A drone's ground cabinet, 400 mm wide and 530 high, needs its top and left side as one part, 80 a year for outdoor use; it joins a half made of floor and right wall. From the middle of the lower front edge, it runs from y 22 to 596.5, gives door and back seals a flat face, and holds a meter panel at x −186, z 365 and 485, and a back panel at x −186, z 45, 265 and 485, and at x ±70, z 516. The roof takes M6 handle studs at x ±44.5, y 80 and 520, 250 N each, over cross beams, a cable guide with a 15.6 mm spigot at (15, 197) and three M4 screws on a 43 mm circle, one toward the front, and M3 screws at (94, 262), (58, 310) and (92, 353); the left wall takes a 32 mm mains inlet at y 92, z 82.

Both walls come from one 1.5 mm steel sheet, laser-cut and bent once at the upper left corner. That edge needs no seam, and only two corners are left to weld to the other half. A complete box with rims couldn't be closed on a press brake; an L can.

Front and back edges turn in as rims 22 mm deep, which stiffen the openings and carry the seals. The panel screws lie 14 mm in from the outside, so the rim leaves 8 mm beyond their centres for pressed-in nuts. The rims are mitred, so that they meet at the corners and can be welded shut against rain.

The rims are bent first and the long side last. The roof stays flat and thin, since the beams under it take the handles' pull to the walls. Powder coating follows welding, so that the seams are covered too.

The model, in FreeCAD:

```python
"""Hood."""

import math

import FreeCAD as App
import Part
from FreeCAD import Vector

WIDTH, DEPTH, HEIGHT, SHEET, BEND = 400, 600, 530, 1.5, 1.5
BODY_FRONT = 22
RIM = 22
GASKET_GAP = 2
BACK_Y, RIM_SCREW_X = DEPTH - SHEET, 186
BODY_BACK, RIM_SCREW_INSET = BACK_Y - GASKET_GAP, WIDTH / 2 - RIM_SCREW_X
PANEL_SCREWS = [(x, z) for x in (-RIM_SCREW_X, RIM_SCREW_X) for z in (365, 485)]
BACK_SCREWS = [(x, z) for x in (-RIM_SCREW_X, RIM_SCREW_X) for z in (45, 265, 485)] + [(x, z) for z in (HEIGHT - RIM_SCREW_INSET, RIM_SCREW_INSET) for x in (-70, 70)]
ROOF_SCREWS = [(94, 262), (58, 310), (92, 353)]
HANDLE_YS = (80, 520)
HANDLE_POST_X = 44.5
POST_AT = (15, 197)
POST_SCREW_R = 21.5
INLET_AT = (92, 82)
AXES = {"x": Vector(1, 0, 0), "y": Vector(0, 1, 0), "z": Vector(0, 0, 1)}


def circle_of(radius, count, start=0):
    return [(radius * math.cos(math.radians(start + 360 * k / count)), radius * math.sin(math.radians(start + 360 * k / count))) for k in range(count)]


def shifted(spots, by):
    return [(u + by[0], v + by[1]) for u, v in spots]


def bore(part, d, a, b, axis, at):
    """Drills from a to b along an axis; the two coordinates of a spot are the other axes, in the order x, y, z."""
    drills = []
    for u, v in at:
        base = {"x": Vector(a, u, v), "y": Vector(u, a, v), "z": Vector(u, v, a)}[axis]
        drills.append(Part.makeCylinder(d / 2, b - a, base, AXES[axis]))
    return part.cut(drills)


def lip(origin, outward, inward, length, height, t=SHEET, r=BEND, mitre=0):
    """A square bend and its flange. The bend starts at origin, on the sheet's outer face; height is measured from that face."""
    origin, outward, inward = Vector(*origin), Vector(*outward), Vector(*inward)
    across = outward.cross(inward)

    def point(out, up, along):
        return origin + outward * out + inward * up + across * along

    end, diagonal = -length / 2, math.sqrt(0.5)
    outer, inner = r + t, r
    knee = Part.Wire([
        Part.Arc(point(0, 0, end), point(outer * diagonal, outer - outer * diagonal, end), point(outer, outer, end)).toShape(),
        Part.LineSegment(point(outer, outer, end), point(inner, outer, end)).toShape(),
        Part.Arc(point(inner, outer, end), point(inner * diagonal, outer - inner * diagonal, end), point(0, t, end)).toShape(),
        Part.LineSegment(point(0, t, end), point(0, 0, end)).toShape(),
    ])
    flange = Part.makePolygon([
        point(r, r + t, -length / 2),
        point(r, height, mitre - length / 2),
        point(r, height, length / 2 - mitre),
        point(r, r + t, length / 2),
        point(r, r + t, -length / 2),
    ])
    return [Part.Face(knee).extrude(across * length), Part.Face(flange).extrude(outward * t)]


KNEE = SHEET + BEND
BODY_MIDDLE, BODY_FLAT = (BODY_FRONT + BODY_BACK) / 2, BODY_BACK - BODY_FRONT - 2 * KNEE
POST_SCREWS = circle_of(POST_SCREW_R, 3, 270)
HANDLE_POSTS = [(x, y) for y in HANDLE_YS for x in (-HANDLE_POST_X, HANDLE_POST_X)]


def housing_half(way):
    """Two walls in one sheet, with rims front and back: the floor and right side (way 1), or the top and left side (way -1)."""
    level, up = (0 if way > 0 else HEIGHT), (0, 0, way)
    corner = Vector(-way * KNEE / 2 - (WIDTH - KNEE) / 2, BODY_FRONT + KNEE, min(level, level + way * SHEET))
    sheet = Part.makeBox(WIDTH - KNEE, BODY_FLAT, SHEET, corner)
    lips = lip((way * (WIDTH / 2 - KNEE), BODY_MIDDLE, level), (way, 0, 0), up, BODY_FLAT, HEIGHT - SHEET)
    for y, out in ((BODY_FRONT + KNEE, -1), (BODY_BACK - KNEE, 1)):
        lips += lip((0, y, level), (0, out, 0), up, WIDTH - 2 * KNEE - 1, RIM, mitre=RIM - KNEE)
        lips += lip((way * WIDTH / 2, y, HEIGHT / 2), (0, out, 0), (-way, 0, 0), HEIGHT - 2 * KNEE - 1, RIM, mitre=RIM - KNEE)
    half = sheet.multiFuse(lips).removeSplitter()
    half = bore(half, 5.4, BODY_FRONT, BODY_FRONT + SHEET, "y", PANEL_SCREWS)
    return bore(half, 5.4, BODY_BACK - SHEET, BODY_BACK, "y", BACK_SCREWS)


hood = housing_half(-1)
for d, spots in ((6.6, HANDLE_POSTS), (3.4, ROOF_SCREWS), (16, [POST_AT]), (4.5, shifted(POST_SCREWS, POST_AT))):
    hood = bore(hood, d, HEIGHT - SHEET, HEIGHT, "z", spots)
hood = bore(hood, 32.5, -WIDTH / 2, SHEET - WIDTH / 2, "x", [INLET_AT])

result = hood
Part.show(result)
```
